Between a robot waiter's two hands, this part holds a steel catering tray, 430 x 300 x 45 mm, which carries up to 15 kg and lifts straight out for washing. The datum is the centre of the tray's underside: the tray's walls are 408 x 278 mm at the top, under an outward rim 11 mm wide and 4.5 mm high, and 398 x 268 mm at the foot, whose 9 mm rounding clears M5 button heads, and the arms offer seats 3 mm below the datum, with M5 threads under them, at 204 mm to each side, 22 mm behind, and at 201 mm to each side, 20 mm ahead. Round each seat lies a soft rubber washer, 20 mm across, which the part must squeeze onto the palm to seal a 14 mm hole. On the tray's left, two 30 mm cube sensors are to look across just above the rim, centred 73 mm behind and 19 mm ahead of the datum, each on two M3 screws 18 mm apart and 34 mm up; food gets spilled here, and 200 are needed a year.

Spilled food and daily wiping call for stainless steel, and a flat rest with upright edges suits sheet: 3 mm 304, laser-cut, bent and passivated.

The plate spans about 406 mm between the arms. A heavy pot in the middle gives 147 N x 0.406 m / 4 = 15 N m; the section there is 188 mm wide and has 282 mm³, so 53 MPa. Two 70 mm holes save weight nearer the arms, where the moment is smaller, but so is the section: a pot over one of them gives 147 N x 0.118 m x 0.288 m / 0.406 m = 12.3 N m on 121 mm and 181 mm³, so 68 MPa, which governs. 304 yields at about 210 MPa.

Four clips, 20 mm wide, locate the tray but don't grip it, so it lifts out. Right, front and rear clips stand against the tray's wall, under the rim; the wall leans, so they clear it by 1.6 mm at their tops, and the lower front one by 2.5 mm. The left one stands 1 mm outside the rim, because it rises to rim height and ends in an 18 mm high rail for the sensors. The front clip is a slim angle whose foot is cranked 20 mm down under the tray.

The slots beside the side clips are only 1.5 mm wide, so that the part seals the palms at the two front screws: they start 8.7 mm from the screws' middles, and the holes in the palms reach 7 mm, which leaves over 1.5 mm of squeezed washer. Slots of 3 mm would start at 7.2 mm and leave next to none.

The part in CadQuery (millimetres):

```python
"""Tray carrier, drawn in its place on the robot: the datum, the centre of the tray's underside, lies at (0, -299, 879). Ahead is -y, left is +x and up is +z."""

import cadquery as cq

LEFT = 1
RIGHT = -1
SIDES = (LEFT, RIGHT)
CLEAR = {3: 3.4, 4: 4.5, 5: 5.5, 6: 6.6, 8: 9}  # clearance holes, ISO 273 medium
SHOULDER_BOLTS = (185, 225)
ARM_Y = 18
CORE_TOE = 4
CORE_NUTS = (296, 338)  # from the elbow to the carrier's screws
CORE_X = SHOULDER_BOLTS[1]
TRAY = (430, 300, 45)
TRAY_Y = -299
TRAY_Z = 879
TRAY_RIM = (11, 4.5)
CARRIER_T, CARRIER_R, CARRIER_PAD, CLIP_W, CLIP_PLAY = 3, 4, 9, 20, 1
CLIP_X, CLIP_Y = (size / 2 - TRAY_RIM[0] + CLIP_PLAY for size in TRAY[:2])  # the clips stand against the tray's wall, under its rim
ANGLE_DROP, ANGLE_FOOT, ANGLE_SHORT = 20, 45, 8  # the front clip is a slim angle: its foot is cranked down under the tray, and it ends short of the others
DISH_SENSOR_Y = (-226, -318)
DISH_SENSOR_Z = 908
DISH_RAIL, DISH_RAIL_X = 18, TRAY[0] / 2 + CLIP_PLAY  # the left clip stands outside the rim, and ends in their rail


def mirrored(half):
    return [*half, *((-x, y) for x, y in half[::-1] if x)]


def beside(points, distance):
    """A polyline moved to its left, with mitred corners."""
    ways = [(cq.Vector(*b) - cq.Vector(*a)).normalized() for a, b in zip(points, points[1:])]
    lefts = [cq.Vector(-w.y, w.x) for w in (ways[0], *ways, ways[-1])]
    moved = [cq.Vector(*p) + (a + b) * (distance / (1 + a.dot(b))) for p, a, b in zip(points, lefts, lefts[1:])]
    return [(p.x, p.y) for p in moved]


def folded(points, thick, radius):
    """The section of bent sheet, which lies to the left of the polyline."""
    other = beside(points, thick)
    section = cq.Sketch().polygon([*points, *other[::-1], points[0]])
    for k in range(1, len(points) - 1):
        a, b, c = (cq.Vector(*p) for p in points[k - 1:k + 2])
        inner, outer = (other[k], points[k]) if (b - a).cross(c - b).z > 0 else (points[k], other[k])
        for corner, r in ((inner, radius), (outer, radius + thick)):
            section = section.reset().vertices(cq.selectors.NearestToPointSelector((*corner, 0))).fillet(r)
    return section.reset()


def on_core(side, reach=0):
    """A place on the steel tube inside an arm, so far ahead of the elbow."""
    return cq.Location((side * CORE_X, ARM_Y, 0)) * cq.Location((0, 0, 0), (0, 0, 1), -side * CORE_TOE) * cq.Location((0, -reach, 0))


CARRIER_HOLES = [on_core(s, reach).toTuple()[0][:2] for s in SIDES for reach in CORE_NUTS]
DISH_SCREWS, DISH_SCREW_Z = [y + s * 9 for y in DISH_SENSOR_Y for s in SIDES], DISH_SENSOR_Z + 5

under, rim, reach = TRAY_Z - CARRIER_T, TRAY_Z + TRAY[2], CLIP_Y + CARRIER_T
top = rim - TRAY_RIM[1] - CLIP_PLAY
clips = [(LEFT, DISH_RAIL_X + CARRIER_T, rim), (RIGHT, CLIP_X + CARRIER_T, top)]
(pad_x, near), (_, far) = CARRIER_HOLES[:2]
crank = TRAY_Y - reach + ANGLE_FOOT
half = [(60, TRAY_Y - 95), (130, TRAY_Y - 85), (180, far - CARRIER_PAD), (pad_x + CARRIER_PAD, far - CARRIER_PAD), (pad_x + CARRIER_PAD, near + CARRIER_PAD), (180, near + CARRIER_PAD),
        (130, TRAY_Y + 85), (CLIP_W, TRAY_Y + 120)]

plan = cq.Workplane("XY", origin=(0, 0, under))
side_reliefs = (  # reliefs beside the side clips and the crank
    plan.pushPoints([(s * outer, TRAY_Y) for s, outer, _ in clips])
    .rect(36, CLIP_W + CARRIER_T)  # narrow slots, as the plate squeezes the palms' washers beside them
    .extrude(CARRIER_T)
    .edges("|Z").fillet(1)
)
crank_relief = (
    cq.Workplane("XY", origin=(0, crank, under))
    .rect(CLIP_W + 2 * CARRIER_T, 3 * ANGLE_DROP)
    .extrude(CARRIER_T)
    .edges("|Z").fillet(1)
)
carrier = (
    cq.Workplane("XY", origin=(0, 0, under))
    .polyline(mirrored(half)).close()
    .extrude(CARRIER_T)
    .edges("|Z").fillet(4)
    .cut(side_reliefs)
    .cut(crank_relief)
    .pushPoints([(s * 85, TRAY_Y) for s in SIDES]).circle(35).cutBlind(CARRIER_T)
    .pushPoints(CARRIER_HOLES).circle(CLEAR[5] / 2).cutBlind(CARRIER_T)
)

for s, outer, high in clips:
    section = folded([(s * (outer - 30), under), (s * outer, under), (s * outer, high)][::s], CARRIER_T, CARRIER_R)
    carrier = carrier.union(cq.Workplane("XZ", origin=(0, TRAY_Y, 0)).placeSketch(section).extrude(CLIP_W / 2, both=True))

# the angle in front, and the clip behind
section = folded([(TRAY_Y - reach, top - ANGLE_SHORT), (TRAY_Y - reach, under - ANGLE_DROP), (crank, under - ANGLE_DROP), (crank + ANGLE_DROP, under),
                  (TRAY_Y + reach, under), (TRAY_Y + reach, top)], CARRIER_T, CARRIER_R)
carrier = carrier.union(cq.Workplane("YZ").placeSketch(section).extrude(CLIP_W / 2, both=True))

# the rail of the dish sensors
rail = cq.Workplane("XY", origin=(DISH_RAIL_X, DISH_SENSOR_Y[1] - 17, rim - DISH_RAIL)).box(
    CARRIER_T, DISH_SENSOR_Y[0] - DISH_SENSOR_Y[1] + 2 * 17, DISH_RAIL, centered=False)
carrier = (
    carrier.union(rail)
    .edges().filter(lambda e: abs(e.Length() - CARRIER_T) < 0.01 and e.Center().z > top - ANGLE_SHORT - 0.1)
    .fillet(2)
)

screws = (
    cq.Workplane("YZ", origin=(DISH_RAIL_X, 0, DISH_SCREW_Z))
    .pushPoints([(y, 0) for y in DISH_SCREWS])
    .circle(CLEAR[3] / 2)
    .extrude(8, both=True)
)
result = carrier.cut(screws)
```
